At the tip of each quadcopter arm a small lamp sits on a round metal post. This part joins the post to the end of the arm.

- The arm is a sawn square tube, 8 x 8 mm inside, with the usual variation of drawn tube.
- The post's stem is 5.4 mm in diameter and 9.5 mm long, and is glued in on the tube's axis. The lamp's two thin wires run through the stem from inside the tube.
- From the tube's end, the first 14 mm inward are free; a screw sleeve follows.
- The load is only the odd knock from grass or a hand.
- It is fitted by hand with glue and never taken out.
- Outdoor use, in dry weather; twenty a year.

Drawn tube varies, so a block that fills the 8 mm opening would jam in one arm and rattle in the next. I make the body 7.5 mm square and give each side one rib, 1 mm wide, that reaches the full 8 mm. The ribs centre the plug and crush a little in a tight tube. Glue fills the 0.25 mm gap around them.

The plug is 7 mm long, half of the free depth, so the wires have room behind it. The ribs are bevelled by 1.5 mm and the body by 0.5 mm at the inner end, to start it by hand.

A 5.7 mm bore takes the stem with 0.15 mm of glue all round and leaves 0.9 mm of wall beyond the bevel. It goes right through for the wires.

PA12 printed in a powder bed suits twenty small pieces: there is no tool, the ribs cost nothing, and nylon yields without cracking.

The part in FreeCAD (millimetres):

```python
"""Lamp plug."""

import FreeCAD as App
import Part
from FreeCAD import Vector

TUBE, TUBE_WALL = 10, 1
PLUG_SIDE, PLUG_L, PLUG_BORE, PLUG_RIB = 7.5, 7, 5.7, 1

plug = Part.makeBox(PLUG_SIDE, PLUG_SIDE, PLUG_L, Vector(-PLUG_SIDE / 2, -PLUG_SIDE / 2, 0))
plug = plug.makeChamfer(0.5, [e for e in plug.Edges if e.CenterOfMass.z < 1e-6])

# ribs centre it in the tube and crush if it is tight; glue fills the rest
half = (TUBE - 2 * TUBE_WALL) / 2
y = -PLUG_RIB / 2
profile = Part.makePolygon([
    Vector(-half + 1.5, y, 0),
    Vector(half - 1.5, y, 0),
    Vector(half, y, 1.5),
    Vector(half, y, PLUG_L),
    Vector(-half, y, PLUG_L),
    Vector(-half, y, 1.5),
    Vector(-half + 1.5, y, 0),
])
ribs = Part.Face(profile).extrude(Vector(0, PLUG_RIB, 0))
plug = plug.multiFuse([ribs, ribs.rotated(Vector(0, 0, 0), Vector(0, 0, 1), 90)]).removeSplitter()

plug = plug.cut(Part.makeCylinder(PLUG_BORE / 2, PLUG_L + 2, Vector(0, 0, -1)))

result = plug
Part.show(result)
```
